This part is the base of a gas flow controller: it leads gas from the inlet plate through the valve to the outlet, and carries the rest. In mm, x from the outlet face, y from the centreline, z from the base:

- Outlet G1/4, axis z 12.5.
- Inlet plate, 25 high, seats at x 102.5; boss 16.9 x 15; M3 at y/z -10.5/20 and 10.5/5.
- Metering plug, same axis: 16.97 collar, with a 14 x 1.5 O-ring in a 14.6 groove, stops at x 80.6; 14.97 tail ends at x 45.1.
- Flat-bottomed sensor and valve at z 29: taps x 52.1, 68.1; valve feed x 29, return x 23.3.
- M3 from above: x 48.1, 72.1 (y ±8.5); 18.5, 39.5 (±7.5); 8.7, 98.3 (±5).
- M4 from below: x/y 10/10 and 97/-10.

Clean, dry gas, oxygen included, up to 8 bar; 5 to 40 °C. The unit may weigh 750 g. Units stand at 32 pitch. The mills have three axes; 2,000 a year.

Weight picks the material. In 6061-T6 the block's 67 cm³ weigh about 182 g; stainless would take 540 g of the 750 g. It is milled from bar, 28 mm wide, which leaves 4 mm between units.

From the inlet end the bore steps down from 17 to 15 to 8 mm, so one set-up cuts it. A 6 mm bore comes from the outlet. Their tips stop 3.2 mm apart, so the gas has to go up through the valve. Short holes from the top meet both bores, and none needs a plug.

Sensor and valve have flat undersides, so the O-ring glands lie in the block, 1.2 mm deep for a 1.5 mm cord. The valve's feed has its own ring inside a larger one, and the return goes down between them.

The weak spot is above the 17 mm bore, where the M3 holes at x 98.3 end 0.8 mm from it. Their depth must be held.

The plug's O-ring is about 17.6 mm across before it goes in, and a sharp mouth on the 17 mm bore would shave it. So that mouth, at the floor of the 21 mm recess, has a taper 1 mm long at 20° a side, which opens it to 17.7 mm.

The part in CadQuery (millimetres):

```python
"""Flow block."""

import cadquery as cq

LENGTH = 107
WIDTH = 28
BLOCK_H = 29
EDGE = 0.3
AXIS_H = 12.5
MOUNT_HOLES, MOUNT_D, MOUNT_DEEP = [(10, 10), (97, -10)], 4, 6
PLATE_T = 4.5
REBATE_H = 25.2
PLATE_X = LENGTH - PLATE_T
PLATE_SCREWS = [(7.5, 10.5), (-7.5, -10.5)]
PLATE_TAP = 8
PORT_D = 13.16
PORT_DEEP = 16
PORT_DRILLED = 18.2
M3 = 3
TOP_TAP = 6.5
CORE = {M3: 2.5, MOUNT_D: 3.3, PORT_D: 11.8}  # tap drills
UNDER_TAP, POINT = 1.5, 0.18  # a drill's point is 0.18 of its diameter long
GLAND = 1.2
GLAND_W = 2
SMALL_GLAND_D = 6.4
FACE_GLAND_R = 9.2
FILTER_T = 0.3
FILTER_GLAND = 1.6
BORE_D = 17
BOSS_L = 15
PLATE_GLAND_D = 21
LEAD_IN_L, LEAD_IN_SLOPE = 1, 0.364  # 20 degrees a side
LEAD_IN_D = BORE_D + 2 * LEAD_IN_L * LEAD_IN_SLOPE
GAP_BORE = 15
SETTLING = 9
COLLAR_L = 5
GALLERY_W = 3.5
GAP_START = COLLAR_L + GALLERY_W
FILTER_DEEP = BOSS_L + FILTER_GLAND + FILTER_T
BORE_DEEP, GAP_DEEP = FILTER_DEEP + COLLAR_L, 60
FEED_D, DRAIN_D, RISER_D, TAP_D, TAP_PITCH = 8, 6, 2.5, 1.5, 16
SENSOR_X = PLATE_X - FILTER_DEEP - GAP_START - SETTLING - TAP_PITCH / 2
SENSOR_SCREWS = [(x, y) for x in (-12, 12) for y in (-8.5, 8.5)]
TAPS = [(-TAP_PITCH / 2, 0), (TAP_PITCH / 2, 0)]
VALVE_X = 29
VALVE_SCREWS = [(x, y) for x in (-10.5, 10.5) for y in (-7.5, 7.5)]
RISER_X = -5.7
SHEET_T = 1
PLAY = 0.2
WALL_X = SHEET_T + PLAY
FOOT_PITCH = 10
FOOT_SCREWS = [(x, y) for x in (WALL_X + 7.5, LENGTH - WALL_X - 7.5) for y in (-FOOT_PITCH / 2, FOOT_PITCH / 2)]


def turned(*profile):
    """A solid of revolution about z, from (diameter, z) corners."""
    return (
        cq.Workplane("XZ")
        .polyline([(d / 2, z) for d, z in profile])
        .close()
        .revolve(360, (0, 0, 0), (0, 1, 0))
    )


def drilling(d, deep):
    """The room of a drilled passage below z = 0."""
    return turned((0, 0), (0, -deep - POINT * d), (d, -deep), (d, 0))


def tapped(d, deep, drilled=None):
    """The room of a blind thread below z = 0."""
    drilled = drilled or deep + UNDER_TAP
    return turned((0, 0), (0, -drilled), (CORE[d], -drilled), (CORE[d], -deep), (d, -deep), (d, 0))


def placed(tool, face, places=((0, 0),)):
    """Copies of a tool at points of a workplane."""
    return face.pushPoints(places).eachpoint(lambda loc: tool.val().moved(loc), True)


def shifted(points, dx):
    return [(x + dx, y) for x, y in points]


TOP_SCREWS = FOOT_SCREWS + shifted(VALVE_SCREWS, VALVE_X) + shifted(SENSOR_SCREWS, SENSOR_X)
RISERS = [(VALVE_X, 0), (VALVE_X + RISER_X, 0)]
PORT_GLANDS = shifted(TAPS, SENSOR_X) + RISERS[:1]
FEED_DEEP, DRAIN_DEEP = PLATE_X - VALVE_X, VALVE_X + RISER_X

bottom = cq.Workplane("XY")
inlet = cq.Workplane(cq.Plane((PLATE_X, 0, AXIS_H), (0, 0, 1), (1, 0, 0)))
outlet = cq.Workplane(cq.Plane((0, 0, AXIS_H), (0, 1, 0), (-1, 0, 0)))
top = cq.Workplane("XY", origin=(0, 0, BLOCK_H))

block = (
    cq.Workplane("XY")
    .box(LENGTH, WIDTH, BLOCK_H, centered=(False, True, False))
    .edges()
    .chamfer(EDGE)
)
block = block.cut(
    cq.Workplane("XY", origin=(PLATE_X, 0, 0)).box(PLATE_T, WIDTH, REBATE_H, centered=(False, True, False))
)
mount_hole = tapped(MOUNT_D, MOUNT_DEEP).rotate((0, 0, 0), (1, 0, 0), 180)
block = block.cut(placed(mount_hole, bottom, MOUNT_HOLES))

# stepped inlet bore
for d, deep in ((PLATE_GLAND_D, GLAND), (BORE_D, BORE_DEEP), (GAP_BORE, GAP_DEEP)):
    block = block.cut(inlet.circle(d / 2).extrude(-deep))
# lead-in for the metering plug's O-ring
lead_in = turned((0, -GLAND), (0, -GLAND - LEAD_IN_L), (BORE_D, -GLAND - LEAD_IN_L), (LEAD_IN_D, -GLAND))
block = block.cut(placed(lead_in, inlet))
block = block.cut(placed(drilling(FEED_D, FEED_DEEP), inlet))
block = block.cut(placed(tapped(M3, PLATE_TAP), inlet, PLATE_SCREWS))

# outlet G1/4
block = block.cut(placed(tapped(PORT_D, PORT_DEEP, PORT_DRILLED), outlet))
block = block.cut(placed(drilling(DRAIN_D, DRAIN_DEEP), outlet))

# sensor taps, valve ports, screw holes and glands
for d, places in ((TAP_D, shifted(TAPS, SENSOR_X)), (RISER_D, RISERS)):
    block = block.cut(placed(drilling(d, BLOCK_H - AXIS_H), top, places))
block = block.cut(placed(tapped(M3, TOP_TAP), top, TOP_SCREWS))
block = block.cut(top.pushPoints(PORT_GLANDS).circle(SMALL_GLAND_D / 2).extrude(-GLAND))
block = block.cut(
    top.center(VALVE_X, 0)
    .circle(FACE_GLAND_R + GLAND_W / 2)
    .circle(FACE_GLAND_R - GLAND_W / 2)
    .extrude(-GLAND)
)

result = block
```
